- Supports the two butt hinges of a switch box's cover on the box's end wall, which is 1.5 mm sheet and 242 mm wide, between the sides of a box 245 mm wide.
- The cover's rim hangs outside that wall: 1 mm of air, then 1.5 mm of sheet. Each hinge has one leaf on the rim and one on this part, and both leaves must lie in one plane.
- Heights are from the box's back. The rim's lower edge is at 109.5 mm and the hinge pins at 107.5. The fixed leaves reach down to 92.5.
- The hinges are 50 mm long, centred 55 and 190 mm from one side of the box. Each has two M3 screws, 34 mm apart, at height 98.7. They pass through 3.6 mm holes in the end wall into nuts inside the box.
- The cover weighs 1.8 kg and swings like a door, its centre 260 mm from the pins. That gives 18 N x 0.26 m / 0.135 m = 35 N of pull at the upper hinge.
- The cover is earthed through its hinges.
- Needed: 1,500 a year, for a dry hall.

Thickness comes first. The rim's outer face stands 1 + 1.5 = 2.5 mm off the end wall, so a 2.5 mm pad brings both leaves of a flat, bought hinge into one plane. Without it the leaves would need a joggle.

It is a flat strip of DC01, laser-cut, welded to the end wall and painted with it. Steel also carries the cover's earth, as long as the hinge seats stay bare.

One strip serves both hinges. Its 185 mm is their 135 mm spacing plus one hinge length, and a single cut fixes all four holes, so the two pins stay in line. Two loose pads would have to be lined up at welding.

At 18 mm wide it backs the whole flat of each leaf and stops 1.8 mm below the cover's rim. The holes are 3.6 mm, which leaves the M3 screws 0.6 mm for adjusting the cover. Under the screws the steel is now 4 mm thick instead of 1.5, so the 35 N pull is spread into the thin wall.

CAD program (FreeCAD, mm):

```python
"""Hinge pad.

x runs across the box from the middle of its width; y = 0 is 98.7 above the box's back;
z = 0 is the end wall's outer face, and z points away from the box.
"""

import FreeCAD as App
import Part
from FreeCAD import Vector

WIDTH = 245
BRACKET = 2.5
HINGES_Y = (55, WIDTH - 55)
HINGE_L = 50
HINGE_HOLES = 34
HINGE_CLEAR = 3.6
HINGE_SCREWS = [y + side * HINGE_HOLES / 2 for y in HINGES_Y for side in (-1, 1)]

length = HINGES_Y[1] - HINGES_Y[0] + HINGE_L
pad = Part.makeBox(length, 18, BRACKET, Vector(-length / 2, -9, 0))
corners = [e for e in pad.Edges if e.BoundBox.ZLength > BRACKET / 2]
pad = pad.makeFillet(2, corners)

holes = [
    Part.makeCylinder(HINGE_CLEAR / 2, BRACKET + 2, Vector(y - WIDTH / 2, 0, -1))
    for y in HINGE_SCREWS
]
pad = pad.cut(Part.makeCompound(holes))

result = pad
Part.show(result)
```
